- Clamps a carbon propeller onto a lift motor of a drone.
- Propeller hub: 22 mm diameter, 6 mm thick, with two holes 12 mm apart across a central bore.
- Motor: two M3 threads, 12 mm apart and 4.5 mm deep, in the face under the hub. A 4 mm centring stub rises 5 mm from that face.
- The propeller pulls away from the motor with up to 32 N and takes up to 0.65 N m, at up to 7,500 rpm.
- It is taken off and refitted in the field, and must run true.
- 1,200 a year.

Two M3 heads alone would bear on about 18 mm² of carbon each and could crush it when tightened. A plate as wide as the hub touches some 345 mm², though not evenly: spreading at about 30° through 2.5 mm of metal, the clamping of each 5.7 mm head reaches the carbon over some 50 mm², nearly three times as much as without the plate. That clamping also helps to carry the torque by friction.

I make it a 22 mm disc of 2.5 mm aluminium. With the 6 mm hub it makes 8.5 mm, so a standard M3 x 12 screw enters the motor by 3.5 mm of the 4.5 mm available.

The screw holes are 3.4 mm, with 3.3 mm of metal outside them. There is also a 4.5 mm hole in the middle. The disc is symmetrical, so it is balanced in itself and fits either way up. The play round the screws lets its 2.3 g sit up to 0.2 mm off centre, which at 7,500 rpm pulls sideways with only 0.3 N. Laser cutting suits a flat part at this number; tumbling takes off the burrs that would score the carbon, and anodising protects it outdoors.

The model, in FreeCAD:

```python
"""Propeller plate."""

import FreeCAD as App
import Part
from FreeCAD import Vector

LIFT_SHAFT = 4
PROP_SCREWS = 12
LIFT_HUB = (22, 6)
CROSS_T = 2.5
M3_CLEAR = 3.4

plate = Part.makeCylinder(LIFT_HUB[0] / 2, CROSS_T)
plate = plate.cut(Part.makeCylinder(LIFT_SHAFT / 2 + 0.25, CROSS_T))
for y in (PROP_SCREWS / 2, -PROP_SCREWS / 2):
    plate = plate.cut(Part.makeCylinder(M3_CLEAR / 2, CROSS_T, Vector(0, y, 0)))

result = plate
Part.show(result)
```
